A tap is clamped in the wall of a water jug by a nut on the inside. Distances are along the shank, from the nut's bearing face.
- Shank: male thread 14.5 mm at the root and 16.5 mm at the crest, 2.5 mm pitch, 4.5 turns starting at 1 mm. The thread's crest is 0.6 mm wide, and each flank leans 30° from square to the axis. The shank ends at 14.5 mm.
- Before the thread the shank is plain. It widens from 14.5 mm across at 0.4 mm to 16.5 mm across at 0.6 mm behind the nut's face, where it stops a nut that is turned too far.
- It bears on a soft washer, 16 mm inside and 25 mm outside.
- Clamping force: about 300 N, held for years.
- It is put on through the jug's neck, 90 mm wide and some 360 mm above, by an arm reaching down; the shank lies level, so it is turned by feel.
- It lies in cold drinking water all its life.
- Needed: 100,000 a year. The shop's moulds have no unscrewing cores.

A lasting load on a plastic thread calls for low stress, so the nut is 12 mm long, nearly the whole of the shank. About four turns bear: π × 15.6 × 0.9 × 4 = 176 mm² of flank, or 1.7 MPa at 300 N. Polypropylene is safe in water at that stress.

It is injection moulded with a plain bore and parted at its flange. The thread is cut afterwards, right through, since the mould can't unscrew. Both ends of the bore are chamfered, so it finds the shank by feel.

The hexagon is 22 mm across flats, with 1° of draft, and gives the fingers a grip. Under it a flange, 27 mm across and 2 mm thick, covers the whole 25 mm washer and spreads the clamp evenly.

The part in CadQuery (millimetres):

```python
"""Back nut."""

from math import cos, radians, tan
import cadquery as cq

DRAFT = 1
SQUEEZE = 0.8  # fitted thickness of a seal over its free thickness
# 16.5 across, as on water cooler taps
SHANK_CREST, SHANK_TIP, SHANK_BORE = 8.25, 7.35, 8.4
SHANK_PITCH, SHANK_FLAT, SHANK_PLAY, SHANK_FLANK = 2.5, 0.6, 0.4, 30
WALL = 1.5
FLANGE_Y = 15.2
FLANGE_T = 1.8
SHOULDER_L = 1.2
WASHER_T = 3
WASHER_Y = FLANGE_Y + FLANGE_T + SHOULDER_L
WALL_Y = WASHER_Y + SQUEEZE * WASHER_T
NUT_Y = WALL_Y + WALL + SQUEEZE * WASHER_T
NUT_AF, NUT_H, NUT_FLANGE_R, NUT_FLANGE_T = 22, 12, 13.5, 2
SHANK_THREAD_Y = 25.5
NUT_GROOVE = (SHANK_THREAD_Y - NUT_Y - SHANK_PITCH, 6)


def coil(z, turns, foot, crest, flat):
    """A trapezoid wound about Z, starting at +X at height z."""
    half = flat / 2 + (crest - foot) * tan(radians(SHANK_FLANK))
    path = cq.Workplane(obj=cq.Wire.makeHelix(SHANK_PITCH, SHANK_PITCH * turns, crest))
    return (
        cq.Workplane("XZ")
        .polyline([(foot, -half), (crest, -flat / 2), (crest, flat / 2), (foot, half)])
        .close()
        .sweep(path, isFrenet=True)
        .translate((0, 0, z))
    )


def groove_sizes():
    """The width of a female thread's root, and how far above the male ridge it lies when their flanks bear."""
    width = SHANK_FLAT + SHANK_PLAY - 2 * (SHANK_BORE - SHANK_CREST) * tan(radians(SHANK_FLANK))
    return width, SHANK_PLAY / 2 - 0.02


def groove(z, turns):
    width, above = groove_sizes()
    return coil(z + above, turns, SHANK_TIP - 0.1, SHANK_BORE, width)


def nut_blank():
    hexagon = (
        cq.Workplane("XY")
        .polygon(6, NUT_AF / cos(radians(30)))
        .extrude(NUT_H, taper=DRAFT)
    )
    lead = SHANK_CREST - SHANK_TIP
    bore = (
        cq.Workplane("XZ")
        .polyline([
            (0, 0), (SHANK_CREST, 0), (SHANK_TIP + 0.05, lead), (SHANK_TIP, NUT_H / 2),
            (SHANK_TIP + 0.05, NUT_H - lead), (SHANK_CREST, NUT_H), (0, NUT_H),
        ])
        .close()
        .revolve(360, (0, 0, 0), (0, 1, 0))
    )
    return (
        cq.Workplane("XY")
        .circle(NUT_FLANGE_R)
        .extrude(NUT_FLANGE_T)
        .union(hexagon)
        .edges("%LINE")
        .filter(lambda e: abs(e.Center().z - NUT_FLANGE_T) < 0.1)
        .fillet(0.5)
        .cut(bore)
    )


result = nut_blank().cut(groove(*NUT_GROOVE))
```
